Two of these, on opposite sides, link a lens's outer aperture ring to the iris inside and act as its end stops. Measured from the axis, each is tightened into an M1.6 hole in a brass ring (wall from 15.9 to 18.96 mm, with a 90° cone seat 2.2 mm across at the rim), passes a slot 2.5 mm wide in the barrel wall (20 to 21.96 mm), and ends in a 2.3 mm hole of the outer ring (22 to 24.4 mm). It must clamp neither barrel nor outer ring, must not catch the fingers, and has to survive 2 N m on the outer ring even if one takes it all; 2,000 a year.

A stop load of 2 N m is 91 N at the barrel's surface, so a plain shank should take it and not a thread. The head is therefore a 2.2 mm pin, 5.4 mm long, that ends flush with the outer ring.

Its shear is 91 / 3.8 = 24 MPa. Bending, over the 2.2 mm between the middles of ring and barrel wall, is 91 × 2.2 / 1.05 = 190 MPa. Steel has ample margin there: 42CrMo4 bar as sold, about 30 HRC, turned, tumbled and blackened.

The head's 90° cone seats in the brass ring, so tightening pulls against that ring alone, and barrel and outer ring stay free. A neck 1.1 mm across and 0.9 mm long behind the thread lets the cone go fully home. Too thin to take that bending itself, it relies on a tight cone.

The slot sawn in the end is 0.4 mm wide and 0.6 mm deep.

The model, in CadQuery:

```python
"""Drive screw. It is tightened in the drive ring, whose rim is at z = 0. Its head stands through barrel and iris ring as a pin, and clamps neither."""

import cadquery as cq

SCREW_D = 2.2
SCREW_L = 5.4
SCREW_THREAD = 1.6
SCREW_THREAD_L = 3.1
NECK_D, NECK_W = 1.1, 0.9  # behind the thread, so that the head's cone seats in its countersink
KERF_W, KERF_DEEP = 0.4, 0.6  # as wide as the thinnest saw

CONE_Z = (SCREW_THREAD - SCREW_D) / 2
NECK_Z = CONE_Z - NECK_W
SCREW_OUTSIDE = [
    (NECK_D / 2, -SCREW_THREAD_L),
    (SCREW_THREAD / 2, -SCREW_THREAD_L + (SCREW_THREAD - NECK_D) / 2),
    (SCREW_THREAD / 2, NECK_Z),
    (NECK_D / 2, NECK_Z),
    (NECK_D / 2, CONE_Z),
    (SCREW_THREAD / 2, CONE_Z),
    (SCREW_D / 2, 0),
    (SCREW_D / 2, SCREW_L),
]

screw = (
    cq.Workplane("XZ")
    .polyline([(0, -SCREW_THREAD_L)] + SCREW_OUTSIDE + [(0, SCREW_L)])
    .close()
    .revolve(360, (0, 0, 0), (0, 1, 0))
)
kerf = cq.Workplane("XY", origin=(0, 0, SCREW_L)).box(2 * SCREW_D, KERF_W, 2 * KERF_DEEP)

result = screw.cut(kerf)
```
